A planetary reducer inside a slim spindle needs its fixed outer gear. It goes into a 20 H6 bore against a shoulder that is open to 17.2 mm, and a 19.7 mm washer is clamped against its other side. Three planets with 20 teeth, module 0.3 and a 20 degree pressure angle circle at 6 mm radius inside it; they are 4 mm wide and start 0.2 mm from the shoulder. The planets' carrier, with a 16 mm bearing and flange, has to be slid through this gear in assembly. It holds back 0.41 N m at stall, runs in grease, and is wanted 1,000 times a year.

Planets of 3 mm pitch radius on a 6 mm orbit need an 18 mm pitch circle: 60 teeth at module 0.3. The tooth roots reach 18.75 mm, so a 19.98 mm outside leaves a wall of 0.6 mm.

That is too thin for a press fit, which would squeeze the teeth inward. The ring slides in and is held by retaining compound. The torque puts 41 N on 283 mm² of joint, only 0.15 MPa, and the clamped washer helps.

The tips are bored to 17.5 mm, slightly short of full height, so the 16 mm bearing and flange pass with 0.75 mm all round. At 4.5 mm wide, the ring covers the planets and leaves 0.3 mm before the washer.

The teeth run right through, so a broach can cut them in a turned blank. Nitriding steel 31CrMoV9 gives a hard, shallow case with little distortion. The outside is ground afterwards.

The part in CadQuery (millimetres):

```python
"""Ring gear."""

from math import acos, cos, degrees, radians, sin, tan
import cadquery as cq

EDGE = 0.2
SLIP = 0.02
MODULE, PRESSURE_ANGLE, BACKLASH = 0.3, 20, 0.02
SUN_TEETH = 20
PLANET_TEETH = 20
RING_TEETH = SUN_TEETH + 2 * PLANET_TEETH
RING_W = 4.5
RING_TIP_D = 17.5
MOTOR_D = 20


def polar(r, angle):
    return r * cos(radians(angle)), r * sin(radians(angle))


def flank(teeth, inner_r, outer_r, thinning, count=3):
    """Points (radius, half angle) up an involute tooth's flank."""
    pitch_r = MODULE * teeth / 2
    base_r = pitch_r * cos(radians(PRESSURE_ANGLE))
    roll = lambda r: degrees(tan(acos(base_r / r)) - acos(base_r / r))
    start = max(inner_r, base_r)
    radii = [start + (outer_r - start) * k / (count - 1) for k in range(count)]
    return [(r, 90 / teeth - degrees(thinning / 2 / pitch_r) + roll(pitch_r) - roll(r)) for r in radii]


def tooth_gaps(teeth, width):
    """The gaps of an internal gear that has a tooth on +x."""
    pitch_r = MODULE * teeth / 2
    side = flank(teeth, pitch_r - MODULE, pitch_r + 1.25 * MODULE, -BACKLASH)
    floor_r = pitch_r - 1.25 * MODULE
    left = [polar(r, a) for r, a in side]
    right = [polar(r, -a) for r, a in side]
    gap = (
        cq.Workplane("XY")
        .moveTo(*left[0])
        .threePointArc(left[1], left[2])
        .lineTo(*right[2])
        .threePointArc(right[1], right[0])
        .lineTo(*polar(floor_r, -side[0][1]))
        .lineTo(*polar(floor_r, side[0][1]))
        .close()
        .extrude(width)
        .val()
    )
    return (
        cq.Workplane("XY")
        .polarArray(0, 180 / teeth, 360, teeth)
        .eachpoint(lambda loc: gap.moved(loc), useLocalCoordinates=True)
    )


ring = (
    cq.Workplane("XY")
    .circle((MOTOR_D - SLIP) / 2)
    .circle(RING_TIP_D / 2)
    .extrude(RING_W)
    .edges("%CIRCLE")
    .chamfer(EDGE)
    .cut(tooth_gaps(RING_TEETH, RING_W))
)

result = ring
```
